A digital servo needs a floor for its gearbox, 30,000 a year, from a mould that opens straight. Heights run from the top of the aluminium case below, 65.7 x 30 mm with a 64.5 x 28.8 mm recess 3.5 mm deep, and x from its middle: at -13.8 hangs a motor with a 7 mm boss, two screws 17 mm apart, its face at -3.5 and its pinion up to +1.6; at -14.4 a fixed post carries a gear from +7.4, hollow below that and 12.5 mm wide inside; at 0.6 stands a 6.3 mm shaft bush, with a 25.6 mm wheel round it from -0.4 to +1.0 that meshes with the motor pinion. At 17.7 the deck carries the 8 mm bore of the output bearing, from +1.7 to +5.7, against 620 N sideways, over a 13 mm square sensor whose 4 mm shaft passes up through it, and a cover closes the gearbox at +5. Four 2.5 mm case screws, 58.7 x 23 mm apart, pass up through the deck into the cover. Two 1.6 mm screws come down from the cover into the deck at 8.7, 24 mm apart, and two 2 mm screws, 17.4 mm apart, hold the sensor. A 1 mm rubber ring, squeezed to 0.8 mm on the floor of the recess, seals the deck to the case.

So many seats at different heights call for a moulding, and PA6-GF30 is stiff enough to hold the gear axes. The deck is a tray with a 2.5 mm floor, and its underside fits the case's recess with 0.1 mm of play a side.

The post stands almost above the motor pinion, so a hood 10.4 mm across at its top covers the pinion and carries the post's boss. It fits inside the hollow gear. Where the 25.6 mm wheel passes, everything is cut back to a 13 mm radius. That opens the window for the mesh, and the mould's core can shut off in it.

The bearing sits on a 7.98 mm spigot with the sensor's shaft inside. At its root, 620 N × 2 mm over a section modulus of 45 mm³ gives 27 MPa. A flared pedestal and ribs spread this into the floor. A nest underneath keeps the sensor from turning. Four corner blocks stand 1 mm above the seam and locate the cover.

CAD program (build123d, mm):

```python
"""Gear deck. The top of the case, from which the brief counts heights, is at z = 35 here."""

import math
from build123d import *

LENGTH, WIDTH, CORNER_R = 65.7, 30, 1.2
DECK_Z = 35
COVER_Z = 40
DRAFT = 1
OUTPUT_X = 17.7
FIRST_CENTRES, CENTRES, LAST_CENTRES = 14.4, 15, 17.07
CENTRE_X = OUTPUT_X - LAST_CENTRES
POST_X, MOTOR_X = CENTRE_X - CENTRES, CENTRE_X - FIRST_CENTRES  # the gear post stands over the motor
SCREW_X, SCREW_Y = LENGTH / 2 - 3.5, WIDTH / 2 - 3.5  # case screws
CORNERS = [(i * SCREW_X, j * SCREW_Y) for i in (-1, 1) for j in (-1, 1)]
TOP_SCREW_X = 8.7
TOP_SCREW_Y = 12
TOP_SCREW_PILOT = 1.25
CASE_SCREW_HOLE = 2.7
TOP_SCREWS = [(TOP_SCREW_X, j * TOP_SCREW_Y) for j in (-1, 1)]
COVER_WALL = 1.6
COVER_PLAY = 0.05
LIP = 0.6
REBATE_R = 1.5
TOP_REBATE = 3.5
SPIGOT_PLAY = 0.1
FLOOR_Z = DECK_Z - TOP_REBATE
CORD, SQUEEZED = 1, 0.8
RING_STEP_W = 1.1
RING_STEP_H = CORD * SQUEEZED
RING_STEP_R = 0.6
RING_STEP = (LENGTH - 2 * (LIP + SPIGOT_PLAY + RING_STEP_W), WIDTH - 2 * (LIP + SPIGOT_PLAY + RING_STEP_W))
DECK_TOP, RIB_Z, BLOCK_Z = 34, 36.1, 41
HOOD_D, HOOD_Z, POCKET_Z, POST_Z = 10.4, 38.9, 37.2, 42.3
PEDESTAL_D, PEDESTAL_FLARE = 10, 20
GEAR_ROOM = 13  # radius kept free round the 25.6 mm wheel
MOTOR_SCREW_Y, MOTOR_SCREW_Z = 8.5, FLOOR_Z + 1.5
MOTOR_SCREWS = [(MOTOR_X, j * MOTOR_SCREW_Y) for j in (-1, 1)]
POT_SCREWS = [(OUTPUT_X, j * 8.7) for j in (-1, 1)]
POST_STUB_D = 2
POST_STUB_L = 3.7
KNURL_GRIP = 0.02  # a blank over its hole in plastic; knurling raises crests 0.2 larger, which bite in
SHAFT_BUSH_SEAT = 6.3
LEAD_IN = 0.3
BEARING_BORE = 8
BEARING_W = 4
LOWER_BEARING_Z = 36.7
SPIGOT_D = BEARING_BORE - 0.02
MOTOR_BOSS_D = 7
POT_SIDE = 13
POT_H = 5.5
POT_BUSH_D = 6
POT_BUSH_H = 2
POT_SHAFT_D = 4
POT_NIP = 0.2  # its screw bosses end short of its back, so that the heads clamp it
UP = (Align.CENTER, Align.CENTER, Align.MIN)
DOWN = (Align.CENTER, Align.CENTER, Align.MAX)


def tan(degrees):
    return math.tan(math.radians(degrees))


def level(z):
    return Plane.XY.offset(z)


def under(z):
    """A sketch plane at z that looks down."""
    return Plane((0, 0, z), x_dir=(1, 0, 0), z_dir=(0, 0, -1))


def drafted(places, d, root, tip, mode=Mode.ADD, draft=DRAFT):
    """Round bosses or cored holes from the level root to the level tip, d across at the tip."""
    wide, high = d / 2 + abs(tip - root) * tan(draft), abs(tip - root)
    with Locations(*[(x, y, min(root, tip)) for x, y in places]):
        Cone(*((wide, d / 2) if tip > root else (d / 2, wide)), high, align=UP, mode=mode)


def bore(places, d, low, high, mode=Mode.SUBTRACT):
    with Locations(*[(x, y, low) for x, y in places]):
        Cylinder(d / 2, high - low, align=UP, mode=mode)


def lead_in(places, d, z, way, size=LEAD_IN):
    """A 45 degree chamfer at the mouth of a hole that opens upward (way 1) or downward (way -1) at z."""
    with Locations(*[(x, y, z) for x, y in places]):
        Cone(*(d / 2, d / 2 + size)[::way], size, align=DOWN if way > 0 else UP, mode=Mode.SUBTRACT)


ORIGIN, OUTPUT_AT, CENTRE_AT, POST_AT, MOTOR_AT = ([(x, 0)] for x in (0, OUTPUT_X, CENTRE_X, POST_X, MOTOR_X))


def case_spigot(plane, depth):
    """The spigot that enters the case's rebate, with the step for a case ring."""
    inset = 2 * (LIP + SPIGOT_PLAY)
    with BuildSketch(plane) as wide:
        RectangleRounded(LENGTH - inset, WIDTH - inset, REBATE_R)
    extrude(wide.sketch, depth - RING_STEP_H)
    with BuildSketch(plane) as narrow:
        RectangleRounded(*RING_STEP, RING_STEP_R)
    extrude(narrow.sketch, depth)


with BuildPart() as deck:
    with BuildSketch(level(DECK_Z)):
        RectangleRounded(LENGTH, WIDTH, CORNER_R)
    extrude(amount=COVER_Z - DECK_Z, taper=DRAFT)
    chamfer(deck.edges().group_by(Axis.Z)[-1], 0.15)  # the seam
    case_spigot(under(DECK_Z), TOP_REBATE)
    with BuildSketch(under(COVER_Z)):
        RectangleRounded(LENGTH - 2 * COVER_WALL, WIDTH - 2 * COVER_WALL, 0.8)
    extrude(amount=COVER_Z - DECK_TOP, taper=DRAFT, mode=Mode.SUBTRACT)
    # corner blocks, which stand up into the cover and locate it
    with BuildPart(mode=Mode.PRIVATE) as blocks:
        with BuildSketch(under(BLOCK_Z)):
            with Locations(*CORNERS):
                RectangleRounded(5, 5, 0.8)
        extrude(amount=BLOCK_Z - DECK_TOP, taper=-DRAFT)
        with BuildSketch(level(COVER_Z)):
            Rectangle(LENGTH + 2, WIDTH + 2)
            RectangleRounded(LENGTH - 2 * (COVER_WALL + COVER_PLAY), WIDTH - 2 * (COVER_WALL + COVER_PLAY), 0.8, mode=Mode.SUBTRACT)
        extrude(amount=BLOCK_Z - COVER_Z, mode=Mode.SUBTRACT)
    add(blocks.part)
    # hood over the motor pinion, output pedestal, screw bosses and ribs, all cut back round the 25.6 mm wheel
    with BuildPart(mode=Mode.PRIVATE) as fittings:
        drafted(MOTOR_AT, HOOD_D, DECK_TOP, HOOD_Z)
        drafted(POST_AT, 6, HOOD_Z, POST_Z, draft=5)
        drafted(OUTPUT_AT, PEDESTAL_D, DECK_TOP, LOWER_BEARING_Z, draft=PEDESTAL_FLARE)
        drafted(TOP_SCREWS, 3.8, DECK_TOP, COVER_Z)
        with BuildPart(mode=Mode.PRIVATE) as arc_rib:
            drafted(CENTRE_AT, 2 * GEAR_ROOM + 3.2, DECK_TOP, RIB_Z)
            with Locations((TOP_SCREW_X, 0, DECK_TOP)):
                Box(LENGTH, WIDTH, COVER_Z, align=(Align.MIN, Align.CENTER, Align.MIN), mode=Mode.INTERSECT)
        add(arc_rib.part)
        with BuildSketch(level(DECK_TOP)):
            with Locations(((OUTPUT_X + LENGTH / 2 - 1) / 2, 0)):
                Rectangle(LENGTH / 2 - 1 - OUTPUT_X, 1.8)
            with Locations(*OUTPUT_AT):
                Rectangle(1.8, WIDTH - 2)
        extrude(amount=RIB_Z - DECK_TOP, taper=DRAFT)
        drafted(CENTRE_AT, 2 * GEAR_ROOM, POST_Z, DECK_TOP, Mode.SUBTRACT)
    add(fittings.part)
    bore(OUTPUT_AT, SPIGOT_D, LOWER_BEARING_Z, LOWER_BEARING_Z + BEARING_W - 0.2, Mode.ADD)  # carries the lower bearing
    chamfer([e for e in deck.edges().filter_by(GeomType.CIRCLE) if abs(2 * e.radius - SPIGOT_D) < 0.01 and e.arc_center.Z > LOWER_BEARING_Z + 1], LEAD_IN)
    # nest and screw bosses of the potentiometer
    with BuildSketch(under(FLOOR_Z)):
        with Locations(*OUTPUT_AT):
            RectangleRounded(POT_SIDE + 2.6, POT_SIDE + 2.6, 1.5)
    extrude(amount=2.5, taper=DRAFT)
    drafted(POT_SCREWS, 4, FLOOR_Z, FLOOR_Z - POT_H + POT_NIP)
    with BuildSketch(level(FLOOR_Z - 2.5)):
        with Locations(*OUTPUT_AT):
            RectangleRounded(POT_SIDE + 0.2, POT_SIDE + 0.2, 0.5)
    extrude(amount=2.5, taper=DRAFT, mode=Mode.SUBTRACT)
    # bores
    drafted(MOTOR_AT, MOTOR_BOSS_D + 0.02, FLOOR_Z, POCKET_Z, Mode.SUBTRACT, 0.5)
    lead_in(MOTOR_AT, MOTOR_BOSS_D + 0.1, FLOOR_Z, -1)
    bore(POST_AT, POST_STUB_D - KNURL_GRIP, POST_Z - POST_STUB_L - 0.2, POST_Z)
    bore(CENTRE_AT, SHAFT_BUSH_SEAT, FLOOR_Z, DECK_TOP)
    lead_in(CENTRE_AT, SHAFT_BUSH_SEAT, DECK_TOP, 1)
    bore(OUTPUT_AT, POT_BUSH_D + 0.1, FLOOR_Z, FLOOR_Z + POT_BUSH_H + 0.2)
    lead_in(OUTPUT_AT, POT_BUSH_D + 0.1, FLOOR_Z, -1)
    drafted(OUTPUT_AT, POT_SHAFT_D + 0.3, FLOOR_Z, LOWER_BEARING_Z + BEARING_W, Mode.SUBTRACT, 0.5)
    bore(CORNERS, CASE_SCREW_HOLE, FLOOR_Z, BLOCK_Z)
    bore(MOTOR_SCREWS, 2.7, FLOOR_Z, DECK_TOP)
    bore(MOTOR_SCREWS, 5.4, MOTOR_SCREW_Z, DECK_TOP)
    bore(TOP_SCREWS, TOP_SCREW_PILOT, FLOOR_Z, COVER_Z)
    lead_in(TOP_SCREWS, TOP_SCREW_PILOT, COVER_Z, 1, 0.2)
    bore(POT_SCREWS, 1.6, FLOOR_Z - POT_H, DECK_TOP - 1)

result = deck.part
```
